In a small 230 V motor, the copper wires lie in slots in the stator and could slip out through the slot mouths into the rotor. Each slot needs a closure that also insulates.

Sizes are radii from the motor's axis:
- The slot's inner end is at 30 mm, where a 2 mm wide mouth opens to the rotor.
- An insulating liner covers both side walls. Between its legs the slot is 3.7 mm wide at radius 30, and each wall leans outward by 7.5°.
- The core is 60 mm long. The liner stands out 2.5 mm at each end.
- The closure goes in endways along with the coils, and is varnished in place.
- It should take little room from the wires and stand 120 °C.
- There are 24 slots in a motor: 480,000 a year.

A solid strip would shut the mouth but leave a bare path between its edges and the liner. I bend a thin film to a U instead, so that its legs lap the liner on both sides.

Polyester film insulates at 120 °C and keeps a shape that is formed hot. At 0.25 mm it takes little of the slot. Strips are cut from the roll and formed in quantity, which suits 480,000 a year.

The round of the U has an outside radius of 2.1 mm. It reaches in to radius 30 and, at 4.2 mm across, can't pass through the 2 mm mouth. From the ends of the round the legs run 3 mm outward at the walls' own 7.5°, flat against the liner, so a wire would have to creep round that lap to reach the core. The wedge is 65 mm long, the core plus 2.5 mm at each end, and so ends level with the liner.

The model, in OpenSCAD:

```openscad
// Slot wedge. Shuts the slot, and laps the liner on both sides.

$fn = 96;

CORE_L = 60;
SLOTS = 24;
SLOT_IN = 30;
SLOT_OUT = 38.5;
SLOT_R = 3.2;
LINER_T = 0.25;
LINER_CUFF = 2.5;
WEDGE_LAP = 3;

function polar(radius, degrees) = radius * [cos(degrees), sin(degrees)];

// A U that rests between the liner's legs, its round reaching in to SLOT_IN, with what it encloses.
module wedge_section(inset) {
    side = 180 / SLOTS;
    mouth = SLOT_R - LINER_T - (SLOT_OUT - SLOT_IN) * sin(side);
    radius = mouth / (1 - sin(side));
    centre = [SLOT_IN + radius, 0];
    r = radius - inset;
    root = centre + polar(r, 90 + side);
    tip = root + polar(WEDGE_LAP, side);
    steps = $fn / 2;
    polygon(concat(
        [for (i = [0:steps]) centre + polar(r, 90 + side + i * (180 - 2 * side) / steps)],
        [[tip.x, -tip.y], tip]
    ));
}

linear_extrude(CORE_L + 2 * LINER_CUFF)
    difference() {
        wedge_section(0);
        wedge_section(LINER_T);
    }
```
